This is the floor of a small robot car's box; it carries the electronics and the drive. Datum: x left from the centre line, y back from the box front, z up from the underside.

- Side walls seat its edges at x = ±38. A front block ends at y = 16; the left wall ends at y = 182.5.
- The drive unit is lifted in from below and stands up through the floor. It reaches left to x = 13 and forward to y = 145.3. Its feet lie underneath.
- From below: drive screws of 2.9 mm, 7.5 mm deep, at (22.5, 157), (22.5, 175), (-30.5, 137); 3 mm dowels at (22.5, 166), (-30.5, 129).
- From above: cell holder screws of 2.5 mm, 6.5 deep, at (-15, 88), (15, 124); controller screws of 2.2 mm, 6.4 deep, at (-19.5, 22.5), (-18.3, 70.8), (32.5, 27.6), (32.5, 55.6).
- No screw may break through.
- A hand on the tail sends 50 N into the drive's feet.
- Keep it light. 50 a year, indoors.

The drive's screws set the thickness. They bite 7.5 mm, so the floor is 8 mm plywood, which also gives the dowels a long seat. Routing cuts outline, windows and holes from one sheet.

The plan is 76 mm wide and runs from y = 16 to 182.5. Right of x = 13.5 and behind y = 143 it is cut away, which leaves the drive 0.5 mm at the side and 2.3 mm in front on its way in. The feet bear on the wood that remains from below, so a hand's weight presses the floor onto them.

Dowel holes are 2.9 mm for a press fit and go right through, as do the 2.1 mm drive pilots. The other pilots stop 7 mm down.

Two windows of 54 x 20 mm, under the cell holder and the controller, save about 11 g and stay clear of every screw.

The part in FreeCAD (millimetres):

```python
"""Floor."""

import FreeCAD as App
import Part
from FreeCAD import Vector

PLY = 4
BOX_W = 80
REBATE = PLY / 2
INSIDE_W = BOX_W - 2 * PLY
HOUSED_W = INSIDE_W + 2 * REBATE
FLOOR_T = 8
SIDE_L = 182.5
FRONT_BLOCK_L = 16
DRIVE_BAY = (13.5, 143)  # the floor is cut away right of and behind this corner
FLOOR_WINDOW = (54, 20)  # saves weight under the cell holder and under the controller
ROUTED_R = 2.5
PILOT = {2.2: 1.6, 2.5: 1.8, 2.9: 2.1, 3.5: 2.4, 4: 2.8}
BRACKET_X = 8.5
PILLAR_L = 25
CHEEK_X = BRACKET_X - PILLAR_L
FOOT_HOLE_AT = 14
FOOT_SCREWS_Y = (157, 175)
FOOT_DOWEL_Y = 166
SOLE_SCREW_Y = 137
SOLE_DOWEL_Y = 129
DOWEL_SEAT = 2.9
FOOT_X, SOLE_X = BRACKET_X + FOOT_HOLE_AT, CHEEK_X - FOOT_HOLE_AT
DRIVE_SCREWS = [*[(FOOT_X, y) for y in FOOT_SCREWS_Y], (SOLE_X, SOLE_SCREW_Y)]
DOWELS = [(FOOT_X, FOOT_DOWEL_Y), (SOLE_X, SOLE_DOWEL_Y)]
HOLDER_Y = 106
HOLDER_SCREWS = [(-15, -18), (15, 18)]
UNO_L, UNO_W, UNO_CORNER = 68.6, 53.4, (-33.5, 20)  # Arduino Uno format; its USB socket looks out through the right side
UNO_HOLES = [(14, 2.5), (15.2, 50.8), (66, 7.6), (66, 35.6)]


def on_uno(u, v):
    return UNO_CORNER[0] + u, UNO_CORNER[1] + v


BOARD_POSTS = [on_uno(*hole) for hole in UNO_HOLES]
FLOOR_PILOTS = (
    [((x, HOLDER_Y + y), PILOT[2.5], 7) for x, y in HOLDER_SCREWS]
    + [(at, PILOT[2.2], 7) for at in BOARD_POSTS]
    + [(at, PILOT[2.9], FLOOR_T) for at in DRIVE_SCREWS]
    + [(at, DOWEL_SEAT, FLOOR_T) for at in DOWELS]
)
FLOOR_WINDOWS = [(0, HOLDER_Y), on_uno(UNO_L / 2, UNO_W / 2)]

half = HOUSED_W / 2
plan = [(-half, FRONT_BLOCK_L), (half, FRONT_BLOCK_L), (half, SIDE_L), (DRIVE_BAY[0], SIDE_L), DRIVE_BAY, (-half, DRIVE_BAY[1])]
outline = Part.makePolygon([Vector(x, y, 0) for x, y in plan + plan[:1]])
floor = Part.Face(outline).extrude(Vector(0, 0, FLOOR_T))
bay_corner = Vector(*DRIVE_BAY, FLOOR_T / 2)
floor = floor.makeFillet(ROUTED_R, [e for e in floor.Edges if e.CenterOfMass.distanceToPoint(bay_corner) < 0.01])

for x, y in FLOOR_WINDOWS:
    window = Part.makeBox(*FLOOR_WINDOW, FLOOR_T, Vector(x - FLOOR_WINDOW[0] / 2, y - FLOOR_WINDOW[1] / 2, 0))
    upright = [e for e in window.Edges if abs(e.Length - FLOOR_T) < 0.01]
    floor = floor.cut(window.makeFillet(2 * ROUTED_R, upright))

for at, pilot, depth in FLOOR_PILOTS:
    floor = floor.cut(Part.makeCylinder(pilot / 2, depth, Vector(*at, FLOOR_T - depth)))

result = floor
Part.show(result)
```
